What we need is the oval heart of a strain wave reducer. It spins at 3,000 rpm and shapes a flexible ball bearing. All positions are from its front face, towards the motor.

The bearing has a 60 mm bore, 2 mm races and 13 mm width, and sits from 3.5 to 16.5 mm. Its middle must be lifted 0.44 mm at two opposite lobes and drawn in as much between them. Gear fits vary, so the size must be adjustable from set to set by 0.005 mm.

A hub 29.6 mm across runs through the middle. The part must float 0.2 mm on it in every direction. Drive comes from a ring in front, with two dogs 5.97 mm wide and 2.2 mm high, between 18.5 and 24 mm radius, on the short axis of the oval. A retaining disc stands at 16.6 mm.

It passes 3.4 N m, and up to 260 N of thrust forwards or back. Quantity: 400 yearly.

The bearing's race is pressed on and nothing rolls on the part itself, so 42CrMo4 needs no hardening. It is turned and bored, and the oval is then milled with a finish pass and gauged. A size step is only a change of cutter path, which gives the 0.005 mm grades.

The oval is 60.90 by 59.14 mm: the bearing's bore, plus 0.02 mm of press, with 0.44 mm added or taken off each half axis.

A round lip at the front, 63 mm across and 3.5 mm thick, takes forward thrust. It covers about 1 mm of the race at the lobes and does not stand past the race between them. Rearward thrust goes to the disc, 0.1 mm away.

The bore is 30 mm, which gives the 0.2 mm float. A slot 6 mm wide and 2.5 mm deep crosses the front on the short axis, so the dogs can slide in it. Eight 7 mm holes lie on a 45 mm circle.

The model, in FreeCAD:

```python
"""Cam."""

import math
import FreeCAD as App
import Part
from FreeCAD import Vector

PRESS = 0.02
EDGE = 0.4
WAVE_BEARING_ID = 60
WAVE_BEARING_W = 13
MODULE = 0.4
DEFLECTION = 1.1 * MODULE  # the bearing's lift at each lobe, and its draw-in between them
CAM_LIP_D, CAM_LIP_T = 63, 3.5
CAM_W = WAVE_BEARING_W + CAM_LIP_T
CAM_D = WAVE_BEARING_ID + PRESS  # mean diameter
CAM_BORE = 30
CAM_HOLES, CAM_HOLE_D, CAM_HOLE_PCD = 8, 7, 45
CAM_HOLE_START = 180 / CAM_HOLES
SLOT_W = 6
SLOT_DEPTH = 2.5


def rims(piece, *places):
    """The round edges about the axis at the places given as (diameter, z)."""
    rounds = [e for e in piece.Edges if isinstance(e.Curve, Part.Circle)]
    rounds = [e for e in rounds if math.hypot(e.Curve.Center.x, e.Curve.Center.y) < 1e-6]
    return [e for e in rounds for d, z in places
            if abs(2 * e.Curve.Radius - d) < 1e-4 and abs(e.Curve.Center.z - z) < 1e-4]


def oval(mean_d):
    """Half axes of the cam's curve, or of one that runs beside it; the lobes lie on X."""
    return mean_d / 2 + DEFLECTION, mean_d / 2 - DEFLECTION


outline = Part.Ellipse(Vector(0, 0, 0), *oval(CAM_D)).toShape()
cam = Part.Face(Part.Wire([outline])).extrude(Vector(0, 0, CAM_W))
cam = cam.makeChamfer(EDGE, [e for e in cam.Edges if e.CenterOfMass.z > CAM_W - 1e-4])
lip = Part.makeCylinder(CAM_LIP_D / 2, CAM_LIP_T)  # takes the bearing's thrust when the motor drives
cam = cam.fuse(lip).removeSplitter()
cam = cam.cut(Part.makeCylinder(CAM_BORE / 2, CAM_W + 2, Vector(0, 0, -1)))
cam = cam.makeChamfer(EDGE, rims(cam, (CAM_BORE, 0), (CAM_BORE, CAM_W)))

for i in range(CAM_HOLES):
    angle = math.radians(CAM_HOLE_START + i * 360 / CAM_HOLES)
    base = Vector(CAM_HOLE_PCD / 2 * math.cos(angle), CAM_HOLE_PCD / 2 * math.sin(angle), -1)
    cam = cam.cut(Part.makeCylinder(CAM_HOLE_D / 2, CAM_W + 2, base))

slot = Part.makeBox(SLOT_W, 2 * CAM_LIP_D, SLOT_DEPTH, Vector(-SLOT_W / 2, -CAM_LIP_D, 0))
cam = cam.cut(slot)

result = cam
Part.show(result)
```
